This is the fixed core of a track drive: a geared drum turns round it, and a hydraulic motor and brake work inside. Distances are along the axle, outward from the sprocket's plane.

- Frame plate: face at −50 mm, 190 mm pilot, nine M12 on 216 mm.
- Drum bearings: 150 mm bore, from −13 to 30 mm, then an M148 × 1.5 nut 10 mm thick.
- Drum seal: a floating face seal, 196 mm across, seated 9 mm deep in a face at −25 mm.
- Four planet gears run on hardened races, 35 mm bore and 40 mm long, on a 108 mm circle from 42.6 mm. Each pushes sideways with 17.9 kN at 62.8 mm.
- Inside, fitted from the inner end: a 92 mm swash plate against a floor at 0, the two 12 mm balls it rocks on, a 19 mm speed piston that tilts it from 38.5 mm off the axis, a shaft bearing 52 mm across, 108 mm brake plates, and a stepped brake piston of 120 and 132 mm.
- A valve block closes it at −92 mm, on four M10 screws 56 mm above and below the axis and 62 mm ahead of and behind it, and two 8 mm dowels. Oil for the speed piston crosses the joint 78 mm ahead of the axis, and oil for the brake 78 mm behind it.
- Oil: 3 bar in the case, 220 bar round the brake piston and, in second speed, behind the speed piston.
- 600 a year.

Bearings outside, a motor inside and gears on the end all have to share one axis, so I make the housing one casting. Ductile iron has the strength for it, and a stepped core leaves little to bore out.

The inside widens toward the inner end: 98 mm for the motor, then 108.6, 120 and 132 mm for the brake. Everything goes in from one side, and the bores can be turned in one setting. Round the 132 mm bore the wall is 29 mm thick. Beside the valve block's screw holes 19 mm of it are left, where 220 bar give 22 × 66 / 19 = 76 MPa on average.

The four planet posts are milled from the solid end of the spindle, which stops at 41 mm. Each is 35 mm thick with a 1.5 mm fillet at its foot. The bending there is 17.9 kN × 21.8 mm / 4,209 mm³ = 93 MPa.

The flange is 240 mm across and 25 mm thick, tapped for the frame's screws. Oil ways to the brake and the speed piston are drilled and plugged.

CAD program (CadQuery, mm):

```python
"""Motor housing."""

from math import cos, radians, sin, tan
import cadquery as cq

UP, DOWN, AHEAD, BACK = (0, 0, 1), (0, 0, -1), (0, 1, 0), (0, -1, 0)
DRILL_POINT, LEAD_IN, REAM_STOCK, REAM_RUN_ON = 118, 0.5, 0.3, 1
PRESS, SLIP = 0.04, 0.05  # on the shaft's diameter
LIGHT_PRESS = 0.012
M5 = (5, 0.8)
M10 = (10, 1.5)
M12 = (12, 1.75)
THIN_GROOVE = 3
THIN_DEPTH = 1.5


class Drilling:
    def __init__(self, at, along, d, depth, tap=None, ream=False, seat=None, sink=None, flat=False):
        self.at, self.along, self.d, self.depth = at, along, d, depth
        self.tap, self.ream, self.seat, self.sink, self.flat = tap, ream, seat, sink, flat


def polar(radius, angle):
    return radius * cos(radians(angle)), radius * sin(radians(angle))


def circle_of(radius, count, first=0):
    return [polar(radius, first + k * 360 / count) for k in range(count)]


def tapped(at, along, thread, depth, drilled=None):
    """A tapped hole; unless said otherwise the drill goes three pitches deeper than the thread."""
    major, pitch = thread
    return Drilling(at, along, round((major - pitch) * 20) / 20, drilled or depth + 3 * pitch, (major, pitch, depth))


JOINT_Z = -92
MOUNT_Z = -50
HOUSING_FACE = -25
SPINDLE_END = 41
MOTOR_PILOT, MOTOR_FLANGE, MOTOR_PCD, BOLTS, FIRST_BOLT = 190, 240, 216, 9, 270
FACE_SEAL_SEAT = 196
FACE_SEAL_DEPTH = 9
MAIN_BEARING = (150, 190, 20)
MAIN_BEARING_Z = -13
MAIN_SHOULDER = 156
MAIN_CLIP_T = 3
MAIN_CLIP_Z = MAIN_BEARING_Z + MAIN_BEARING[2]
OUTER_BEARING_Z = MAIN_CLIP_Z + MAIN_CLIP_T
RING_NUT_Z = OUTER_BEARING_Z + MAIN_BEARING[2]
RING_NUT_THREAD = (148, 1.5)
SUN_2 = (2, 19, 0.3)  # module, teeth, shift
PLANET_2 = (2, 35, -0.3)
PLANETS_2 = 4
ORBIT_2 = SUN_2[0] * (SUN_2[1] + PLANET_2[1]) / 2
PLANET_PLAY = 0.2
POST_RACE = (35, 40, 40)
POST_WASHER = (38.1, 55.6, 1.6)
POST_FILLET = 1.5
FIRST_POST = 45
POST_D = POST_RACE[0] + PRESS / 2
POST_END = SPINDLE_END + POST_WASHER[2] + POST_RACE[2] + 2 * PLANET_PLAY
PIVOT_BALL, PIVOT_X, PIVOT_Y = 12, 33, -16  # 6 mm behind the pistons' thrust, which holds the first speed
CASE_D, CASE_FLOOR, SHAFT_BEARING_Z, SHAFT_SEAL_Z, SHAFT_WAY = 98, 0, 1, 18, 31
B6205 = (25, 52, 15)
SHAFT_SEAL = (25, 40, 7)
SPEED_Y = 38.5
SPEED_D = 19
SPEED_DEPTH = 28
BRAKE_BIG = 132
BRAKE_SMALL = 120
BRAKE_PACK = 108
BRAKE_STEP_Z = -77
BRAKE_PACK_Z = -64
BRAKE_FLOOR = -48
EAR_D = 10
EARS = 4
BRAKE_FEED_Z = -78
BLOCK_SCREWS = [(x, y) for x in (56, -56) for y in (62, -62)]
BLOCK_DOWELS = [(78, 20), (-78, 20)]
BLOCK_DOWEL = (8, 16)
JOINT_SEAL_D = 141
GALLERY = 6
BRAKE_WAY = (0, -78)
SPEED_WAY, SPEED_RISER, SPEED_RISER_Y, SPEED_CROSS_Z, SPEED_FEED_Z, WAY_SEAL = (0, 78), 7, 61.5, -40, 22.5, (10, THIN_DEPTH)
POSTS, PIVOTS = circle_of(ORBIT_2, PLANETS_2, FIRST_POST), [(PIVOT_X, PIVOT_Y, CASE_FLOOR), (-PIVOT_X, PIVOT_Y, CASE_FLOOR)]
MOTOR_BOLTS = circle_of(MOTOR_PCD / 2, BOLTS, FIRST_BOLT)
EAR_PLACES = circle_of(BRAKE_PACK / 2, EARS, 45)
HOUSING_HOLES = [
    *[tapped((*p, JOINT_Z), UP, M10, 20) for p in BLOCK_SCREWS],
    *[Drilling((*p, JOINT_Z), UP, BLOCK_DOWEL[0], BLOCK_DOWEL[1] / 2, ream=True) for p in BLOCK_DOWELS],
    Drilling((0, SPEED_Y, CASE_FLOOR), UP, SPEED_D, SPEED_DEPTH - REAM_RUN_ON, ream=True, sink=SPEED_D + 0.6, flat=True),
    Drilling((*BRAKE_WAY, JOINT_Z), UP, GALLERY, BRAKE_FEED_Z - JOINT_Z + 3, seat=WAY_SEAL),
    Drilling((*SPEED_WAY, JOINT_Z), UP, GALLERY, SPEED_CROSS_Z - JOINT_Z + 1, seat=WAY_SEAL),
    *[tapped((*p, MOUNT_Z), UP, M12, HOUSING_FACE - MOUNT_Z + 4, HOUSING_FACE - MOUNT_Z + 8) for p in MOTOR_BOLTS],
    *[tapped((*p, POST_END), DOWN, M5, 10) for p in POSTS]]
HOUSING_RISER = Drilling((0, SPEED_RISER_Y, SPINDLE_END), DOWN, SPEED_RISER, SPINDLE_END - SPEED_CROSS_Z + 1)
HOUSING_GALLERIES = [
    Drilling((0, MOTOR_FLANGE / 2, SPEED_CROSS_Z), BACK, GALLERY, MOTOR_FLANGE / 2 - SPEED_RISER_Y),
    Drilling((0, MAIN_BEARING[0] / 2, SPEED_FEED_Z), BACK, GALLERY, MAIN_BEARING[0] / 2 - SPEED_Y),
    Drilling((0, -MOTOR_PILOT / 2, BRAKE_FEED_Z), AHEAD, GALLERY, (MOTOR_PILOT - BRAKE_BIG) / 2 + 2)]


def chamfered(outline):
    """The (radius, z) corners of a turned outline, which is given as (diameter, z) or (diameter, z, chamfer)."""
    points, corners = [cq.Vector(p[0] / 2, p[1]) for p in outline], []
    for k, (here, given) in enumerate(zip(points, outline)):
        if len(given) > 2:
            corners += [here + (other - here).normalized() * given[2] for other in (points[k - 1], points[(k + 1) % len(points)])]
        else:
            corners.append(here)
    return [(p.x, p.y) for p in corners]


def turned(outline, plane="XZ"):
    """The outline turned about the plane's y axis."""
    return cq.Workplane(plane).polyline(chamfered(outline)).close().revolve(360, (0, 0, 0), (0, 1, 0))


def groove(d, root, z, width):
    """The four corners of a groove, in rising z."""
    return [(d, z), (root, z), (root, z + width), (d, z + width)]


def drilled(holes):
    """What the drills, taps and reamers take away. Threads are plain, at the major diameter."""
    cutters = []
    for h in holes:
        top, wall = 0, []
        if h.seat:
            wall, top = [(h.seat[0], 0), (h.seat[0], h.seat[1])], h.seat[1]
        mouth = h.tap[0] if h.tap else h.d
        sink = h.sink or (mouth + 2 * LEAD_IN if (h.tap or h.ream) and not h.seat else mouth)
        wall += [(sink, top), (mouth, top + (sink - mouth) / 2)] if sink > mouth else [(mouth, top)]
        if h.tap:
            wall += [(mouth, h.tap[2]), (h.d, h.tap[2])]
        wall.append((h.d, h.depth))
        if h.ream:
            wall += [(h.d - REAM_STOCK, h.depth), (h.d - REAM_STOCK, h.depth + REAM_RUN_ON)]
        d, end = wall[-1]
        wall.append((0, end if h.flat else end + d / 2 / tan(radians(DRILL_POINT / 2))))
        across = cq.Vector(1, 0, 0)
        plane = cq.Plane(origin=h.at, xDir=across, normal=across.cross(cq.Vector(*h.along)))
        cutters.append(turned([(0, 0), *wall], plane))
    return cutters


THREAD_RELIEF_Z = RING_NUT_Z - 1
SHAFT_SEAT = B6205[1] - LIGHT_PRESS
SHAFT_SHOULDER_Z, SEAL_SHOULDER_Z = SHAFT_BEARING_Z + B6205[2], SHAFT_SEAL_Z + SHAFT_SEAL[2]  # the case's pressure holds the seal on its shoulder
MOTOR_HOUSING = [
    (MOTOR_PILOT - 2 * SLIP, JOINT_Z, 1), (MOTOR_PILOT - 2 * SLIP, MOUNT_Z), (MOTOR_FLANGE, MOUNT_Z, 1), (MOTOR_FLANGE, HOUSING_FACE, 1), (MAIN_SHOULDER, HOUSING_FACE), (MAIN_SHOULDER, MAIN_BEARING_Z),
    (MAIN_BEARING[0], MAIN_BEARING_Z), (MAIN_BEARING[0], THREAD_RELIEF_Z, LEAD_IN), *groove(RING_NUT_THREAD[0], RING_NUT_THREAD[0] - 2.4, THREAD_RELIEF_Z, 3)[1:], (RING_NUT_THREAD[0], SPINDLE_END, 0.8),
    (SHAFT_WAY, SPINDLE_END), (SHAFT_WAY, SEAL_SHOULDER_Z), (SHAFT_SEAL[1], SEAL_SHOULDER_Z), (SHAFT_SEAL[1], SHAFT_SHOULDER_Z + 1), (B6205[1] - 7, SHAFT_SHOULDER_Z + 1), (B6205[1] - 7, SHAFT_SHOULDER_Z),
    (SHAFT_SEAT, SHAFT_SHOULDER_Z), (SHAFT_SEAT, CASE_FLOOR, LEAD_IN),
    (CASE_D, CASE_FLOOR), (CASE_D, BRAKE_FLOOR, LEAD_IN), (BRAKE_PACK + 0.6, BRAKE_FLOOR), (BRAKE_PACK + 0.6, BRAKE_PACK_Z, LEAD_IN), (BRAKE_SMALL, BRAKE_PACK_Z), (BRAKE_SMALL, BRAKE_STEP_Z, 1),
    (BRAKE_BIG, BRAKE_STEP_Z), (BRAKE_BIG, JOINT_Z, 1)]

posts = cq.Workplane("XY", origin=(0, 0, SPINDLE_END)).pushPoints(POSTS).circle(POST_D / 2).extrude(POST_END - SPINDLE_END)
housing = (
    turned(MOTOR_HOUSING)
    .union(posts)
    .edges("%CIRCLE")
    .filter(lambda e: abs(e.radius() - POST_D / 2) < 1e-4 and abs(e.Center().z - SPINDLE_END) < 1e-4)
    .fillet(POST_FILLET)
    .faces(">Z")
    .edges()
    .chamfer(LEAD_IN)
)
for z, outside, inside, depth in ((HOUSING_FACE, FACE_SEAL_SEAT, MAIN_SHOULDER, -FACE_SEAL_DEPTH), (JOINT_Z, JOINT_SEAL_D + THIN_GROOVE, JOINT_SEAL_D - THIN_GROOVE, THIN_DEPTH)):
    housing = housing.cut(cq.Workplane("XY", origin=(0, 0, z)).circle(outside / 2).circle(inside / 2).extrude(depth))
ears = cq.Workplane("XY", origin=(0, 0, BRAKE_PACK_Z)).pushPoints(EAR_PLACES).circle(EAR_D / 2).extrude(BRAKE_FLOOR - BRAKE_PACK_Z)
housing = housing.cut(ears)
housing = housing.cut(cq.Workplane("XY").pushPoints(PIVOTS).sphere(PIVOT_BALL / 2))
for cutter in drilled([*HOUSING_HOLES, HOUSING_RISER, *HOUSING_GALLERIES]):
    housing = housing.cut(cutter)

result = housing
```
